A robot arm's cast base is bolted to the top of a welded column, and this piece joins the two. The column below is 840 × 790 mm outside, with walls of 9.53 mm. From the middle of the column, the base has M20 screws at (±368, ±304) and (±298, ±344) and 12 mm dowels at (±362, 352). Its two feet bear from about 230 to 400 mm on either side, over a width of 760 mm, but only outside a circle about 730 mm across. The arm tilts the joint with up to 20 kN m at rest, in any direction, and the seat must be flat within 0.1 mm. No nut can be reached from inside the column. We need 300 a year.

The piece is welded to the column, so it is S235 plate, plasma-cut. Welding pulls it out of flat, so the seat is milled, and the threads and dowel holes are made, only after that.

It measures 950 × 900 mm, which leaves a ledge of 55 mm all round for the outer weld. As nuts cannot be reached, the eight M20 threads are cut in the plate itself. Its 28 mm gives them 1.4 diameters of thread. Shared over the bolt pattern, 20 kN m pulls the worst screw with about 11 kN. The outer screws lie some 42 mm inside the walls, so the plate has little span to bend over.

A hole of 480 mm in the middle saves 40 kg and stays clear of where the feet bear. The two reamed 12 mm holes locate the base. Corners have R20, and the outline is chamfered 0.5 mm.

The part in CadQuery (millimetres):

```python
"""Top plate."""

import cadquery as cq

EDGE_BREAK = 0.5
DOWEL = (12, 40)  # diameter and length of the two that locate the base
BOTH = (1, -1)
TOP_PLATE = (950, 900, 28)
PLATE_CORNER = 20
BASE_BOLTS = [(sx * x, sy * y) for sx in (1, -1) for sy in (1, -1) for x, y in ((368, 304), (298, 344))]
BASE_DOWELS = [(s * 362, 352) for s in BOTH]
BASE_THREAD = 20

PEDESTAL_VENT = 480

result = (
    cq.Workplane("XY")
    .box(*TOP_PLATE, centered=(True, True, False))
    .edges("|Z")
    .fillet(PLATE_CORNER)
    .faces("<Z or >Z")
    .edges()
    .chamfer(EDGE_BREAK)
    .faces(">Z")
    .workplane(origin=(0, 0, TOP_PLATE[2]))
    .hole(PEDESTAL_VENT)
    .pushPoints(BASE_BOLTS)
    .hole(BASE_THREAD)
    .pushPoints(BASE_DOWELS)
    .hole(DOWEL[0])
)
```
